Design the pump head that the palm presses. Datum: its lower end, on the pump's axis; up is positive.

- Stem: a tube reaching up to 10.5, with an 8.0 mm bore that widens slightly upward; outside 10.9 mm, narrowing to 10.7. It carries the head, and liquid comes up it.
- A 5 mm valve ball in the stem has its centre at -3.4 and must be stopped after 1.5 mm of lift.
- At full stroke the head lands on a ring, flat from 14.4 to 15.6 mm across; a 14.4 mm nose stands 1.5 mm above it.
- Spout: horizontal axis at 18, shoulder 15.5 mm out. Its plug is 8 mm across and 10 long. Two claws, above and below, 2.4 mm wide and 6.5 across, have barbs of 7.3 that catch 2.1 mm from the axis.

Loads: 50 N down, or 25 N down on the spout, 34 mm out. Alcohol, 50,000 a year.

The palm gets a domed pad, 30 mm across and 8 mm high at its edge. Under it the head is cored out from below, to keep the PP thin and free of sinks.

A central spigot, 8.2 mm outside and 5.8 inside, presses into the stem with 0.2 mm of grip. Three ribs in its bore stop the ball and let liquid past. The hub around it is 19 mm outside and 15 inside, so it clears the nose and lands on the ring.

A push on the spout would rock the spigot alone, so four 1.2 mm ribs in the hub bear on the outside of the stem.

The spout's socket is 7.85 mm, 0.15 under the plug, in an 11 mm boss with a keel below. One slide along the spout's axis forms the socket, the 3.3 mm duct and the claws' slot. The main core forms the flat behind which the claws snap, 2.3 mm from the axis, so the slide has no undercut.

CAD program (CadQuery, mm):

```python
"""Head."""

import cadquery as cq
from math import radians, sqrt, tan

DRAFT_ANGLE, CORE_ANGLE = 1, 0.6  # walls; bores and long cores
DRAFT, CORE_DRAFT = tan(radians(DRAFT_ANGLE)), tan(radians(CORE_ANGLE))
LAND = 2.5
PLAY = 0.2  # running fits
NECK_TOP = 210
RIBS, RIB_T = 3, 0.9  # they stop a lifted ball and let the liquid past
THROAT_D = 3.2
GASKET_SQUEEZED = 1.4
HOUSING_TOP = 8.2
STEP_TOP = 8
SLEEVE_DROP = 9
GROOVE_DEPTH = 3.4
STROKE, STEM_D = 15, 11.6
STEM_LENGTH = 42.5
HUB_D, HUB_H, HUB_R = 19, 16, 0.8
PAD_D, PAD_H, PAD_R, DOME_D, DOME_H = 30, 8, 1, 24, 1.3
KEEL_W, KEEL_REACH = 3, 11
HUB_BORE, PAD_WALL = 15, 1.8
SPIGOT_D, SPIGOT_BORE, PORT_D = 8.2, 5.8, 3.3
SPOUT_X, SPOUT_Z = 15.5, 18
SPOUT_BOSS_D = 11  # wider than the spout's root, to wall its socket
CATCH_X = 2.3  # a flat in the spigot's bore, behind which the spout's claws snap
STEADY_RIBS, STEADY_T = 4, 1.2
PLUG_D = 8
PLUG_GRIP = 0.15
PLUG_LENGTH = 10
PLUG_ROOT_R = 0.4  # it seats in the socket's rounded mouth
CLAW_D, CLAW_W, CLAW_NOSE, CLAW_PLAY = 6.5, 2.4, 1, 0.05  # two claws on the plug's end hold and key it
SLOT_X = CATCH_X - CLAW_NOSE - 2 * PLAY  # where their slot ends in the head
WIRE_D = 4
BOTTLE_AT = WIRE_D  # heights in the product, from the floor: the bottle stands on its holder's wire
HOUSING_AT = BOTTLE_AT + NECK_TOP + GASKET_SQUEEZED
RETAINER_AT = HOUSING_AT + HOUSING_TOP - GROOVE_DEPTH
STEM_AT = RETAINER_AT - SLEEVE_DROP
HEAD_AT = RETAINER_AT + STEP_TOP + STROKE


def add_ribs(body, count, first_angle, inner, outer, thickness, bottom, top):
    """Add radial ribs that thicken upwards by the cores' draft."""
    length, flare = outer - inner, 2 * (top - bottom) * CORE_DRAFT
    rib = (
        cq.Workplane("XY", origin=((inner + outer) / 2, 0, bottom))
        .rect(length, thickness)
        .workplane(offset=top - bottom)
        .rect(length + flare, thickness + flare)
        .loft()
    )
    for i in range(count):
        body = body.union(rib.rotate((0, 0, 0), (0, 0, 1), first_angle + i * 360 / count))
    return body


top = HUB_H + PAD_H
edge, heel = (PAD_D / 2 - PAD_H * DRAFT, top), (HUB_D / 2 - HUB_H * DRAFT, 0)
roof, tie = top - 1, STEM_AT + STEM_LENGTH - HEAD_AT + 0.5
socket_r, floor = (PLUG_D - PLUG_GRIP) / 2, SPOUT_X - PLUG_LENGTH - PLAY
stem_r, web_r = STEM_D / 2 - (HEAD_AT - STEM_AT) * CORE_DRAFT, SPOUT_BOSS_D / 2 + 0.1

# keel under the spout's boss
keel_r, keel_flare = HUB_R + 0.4, SPOUT_Z * DRAFT
keel_foot = cq.Sketch().rect(KEEL_W, KEEL_W).vertices().fillet(keel_r)
keel_top = (
    cq.Sketch()
    .rect(KEEL_W + 2 * keel_flare, KEEL_W + 2 * keel_flare)
    .vertices()
    .fillet(keel_r + keel_flare)
)
keel = (
    cq.Workplane("XY", origin=(KEEL_REACH - KEEL_W / 2, 0, 0))
    .placeSketch(keel_foot, keel_top.moved(cq.Location(cq.Vector(0, 0, SPOUT_Z))))
    .loft()
    .faces("<Z")
    .edges()
    .fillet(HUB_R + 0.2)
)

# web round the socket, hung from the pad; its drafted inner end is the claws' catch
web_top = roof - SPOUT_Z + 0.1
web_foot = web_r - (web_top + web_r) * DRAFT
web_section = (
    cq.Sketch()
    .polygon([(-web_foot, -web_r), (web_foot, -web_r), (web_r, web_top), (-web_r, web_top), (-web_foot, -web_r)])
    .vertices("<Y")
    .fillet(web_r - 0.2)
)
catch = (
    cq.Workplane("XZ")
    .polyline([
        (CATCH_X + 10 * DRAFT, SPOUT_Z - 10),
        (PAD_D, SPOUT_Z - 10),
        (PAD_D, SPOUT_Z + 10),
        (CATCH_X - 10 * DRAFT, SPOUT_Z + 10),
    ])
    .close()
    .extrude(10, both=True)
)
web = (
    cq.Workplane("YZ", origin=(0, 0, SPOUT_Z))
    .placeSketch(web_section)
    .extrude(PAD_D / 2 - PAD_WALL + 0.1)
    .intersect(catch)
)

# spigot, hub and pad, cored out from below
dome_r = ((DOME_D / 2) ** 2 + DOME_H**2) / (2 * DOME_H)
dome_mid = (DOME_D / 4, top + DOME_H - dome_r + sqrt(dome_r**2 - (DOME_D / 4) ** 2))
shell = (
    cq.Workplane("XZ")
    .polyline([
        (0, top + DOME_H), (0, roof), (SPIGOT_BORE / 2 - roof * DRAFT, roof), (SPIGOT_BORE / 2, 0),
        (SPIGOT_D / 2 - 0.2, 0), (SPIGOT_D / 2, 0.5), (SPIGOT_D / 2, LAND),
        (SPIGOT_D / 2 + (roof - LAND) * CORE_DRAFT, roof), (HUB_BORE / 2 - roof * CORE_DRAFT, roof - 0.2),
        (HUB_BORE / 2, 0), heel, (HUB_D / 2 + PAD_H * DRAFT, roof - 0.5),
        (edge[0] - PAD_WALL, top - PAD_WALL), (PAD_D / 2 - PAD_WALL, HUB_H), (PAD_D / 2, HUB_H), edge, (DOME_D / 2, top),
    ])
    .threePointArc(dome_mid, (0, top + DOME_H))
    .close()
    .revolve(360, (0, 0, 0), (0, 1, 0))
)
shell = shell.edges("%CIRCLE").filter(lambda e: abs(e.radius() - edge[0]) < 0.01).fillet(PAD_R)
shell = shell.edges("%CIRCLE").filter(lambda e: abs(e.radius() - heel[0]) < 0.01).fillet(HUB_R)
head = keel.union(web).union(shell)

# boss for the spout
head = head.union(
    cq.Workplane("YZ", origin=(HUB_BORE / 2, 0, SPOUT_Z))
    .circle(SPOUT_BOSS_D / 2)
    .extrude(SPOUT_X - HUB_BORE / 2)
)

# ribs that stop the outlet ball
head = add_ribs(head, RIBS, 180, THROAT_D / 2, SPIGOT_BORE / 2 + 0.2, RIB_T, 0, roof)
# ribs that bear on the stem and take a push on the spout
head = add_ribs(head, STEADY_RIBS, 45, stem_r, HUB_BORE / 2, STEADY_T, LAND, roof)
# above the stem they tie the spigot to the hub
head = add_ribs(head, STEADY_RIBS, 45, SPIGOT_D / 2, HUB_BORE / 2, STEADY_T, tie, roof)

# the spout's socket and the duct
socket = (
    cq.Workplane("XY", origin=(0, 0, SPOUT_Z))
    .polyline([
        (SPOUT_X, 0), (SPOUT_X, socket_r + (PLUG_LENGTH - LAND) * CORE_DRAFT), (SPOUT_X - PLUG_LENGTH + LAND, socket_r),
        (floor, socket_r), (floor, PORT_D / 2 + floor * CORE_DRAFT), (THROAT_D / 2, PORT_D / 2), (THROAT_D / 2, 0),
    ])
    .close()
    .revolve(360, (0, 0, 0), (1, 0, 0))
)
head = head.cut(socket).faces(">X").edges().fillet(PLUG_ROOT_R)

# slot for the spout's claws
slot = (
    cq.Workplane("YZ", origin=(SLOT_X, 0, SPOUT_Z))
    .circle(CLAW_D / 2 + CLAW_PLAY)
    .extrude(PLUG_LENGTH)
    .intersect(
        cq.Workplane("YZ", origin=(SLOT_X, 0, SPOUT_Z))
        .rect(CLAW_W + PLAY, PLUG_D)
        .extrude(PLUG_LENGTH)
    )
)
head = head.cut(slot)

result = head
```
